- Job: the fixed upright wall in a bench instrument that carries a head stepping sideways. 300 a year.
- Datum: top of the base plate is z = 0, the machine's middle is x = 0.
- It stands on the base and is screwed to two posts behind it, 12 thick, centred at x = ±64 and 260 high, with M4 threads at z = 29, 134 and 248.
- On its front: two level profile rails 100 long at z = 99 and 232, each with four M3 screws at 25 pitch about x = 0.
- A drive block 16 wide and 38 high passes through it at z = 171.5. Its middle travels from x = -22.5 to +22.5, and it needs a solid stop 1.5 beyond each end.
- A home sensor takes M3 screws at x = -38 and -19, z = 66.
- Load: a 4 kg head whose centre of mass is 50 in front of the rails. Dry, indoors.

The wall has to keep two rails parallel, let the drive block through and stop it. The head's overhang is small: 4 x 9.81 x 50 / 133 = 15 N of push and pull between the rails. Flatness and thread depth therefore settle the plate, not strength.

I mill it from 6061-T6, 8 thick, 140 wide and 260 high, and anodise it. The width brings its edges flush with the posts' outer faces. The rail and sensor screws go into M3 threads cut right through. The posts' M4 screws pass 4.5 holes.

The window is 64 wide: 45 of travel, 16 of block and 1.5 at each end. Its sides are the end stops, so no extra pieces are needed. At 54 high it leaves 8 above and below the block. The corners have a 6 radius, which a 10 mm cutter can run round.

The part in CadQuery (millimetres):

```python
"""Portal, drawn lying on its back: y is the height and the front face is z = 0.

Heights count from the bench, so the top of the base plate is y = 16.
"""

import cadquery as cq


def row(count, pitch, middle=0):
    return [middle + (k - (count - 1) / 2) * pitch for k in range(count)]


SIDES = (-1, 1)
CLEAR = {3: 3.4, 4: 4.5, 5: 5.5}
FOOT_H = 10
BASE_T = 6
FLOOR = FOOT_H + BASE_T
PITCH = 9
INDEX = 5 * PITCH
HOME, OVERRUN = -INDEX / 2, 1.5
RAIL_PITCH = 25
LIFT_RAIL_Z = 225
CROSS_RAIL_Z = (115, 248)
COLUMN_LOW = 90
PORTAL_W, PORTAL_T, PORTAL_TOP, PORTAL_SCREWS = 140, 8, 276, (45, 150, 264)
POST_T = 12
POST_X = (PORTAL_W - POST_T) / 2
CROSS_Z, BLOCK_T, BLOCK_H = LIFT_RAIL_Z - 1.5 * RAIL_PITCH, 16, 38
FLAG_REACH = 13
CROSS_FLAG_Z, SENSOR_LEAD = COLUMN_LOW + 5, 6
CROSS_SENSOR = (HOME - SENSOR_LEAD, CROSS_FLAG_Z - FLAG_REACH)
SENSOR_HOLES = [(CROSS_SENSOR[0] + s * 9.5, CROSS_SENSOR[1]) for s in SIDES]

window = (
    cq.Workplane("XY", origin=(0, CROSS_Z, 0))
    .rect(INDEX + BLOCK_T + 2 * OVERRUN, BLOCK_H + 16)  # its sides stop the nut block
    .extrude(-PORTAL_T)
    .edges("|Z")
    .fillet(6)
)

portal = (
    cq.Workplane("XY")
    .box(PORTAL_W, PORTAL_TOP - FLOOR, PORTAL_T, centered=(True, False, False))
    .translate((0, FLOOR, -PORTAL_T))
    .cut(window)
    .pushPoints([(x, z) for z in CROSS_RAIL_Z for x in row(4, RAIL_PITCH)] + SENSOR_HOLES)
    .hole(3)
    .pushPoints([(s * POST_X, z) for s in SIDES for z in PORTAL_SCREWS])
    .hole(CLEAR[4])
)

result = portal
```
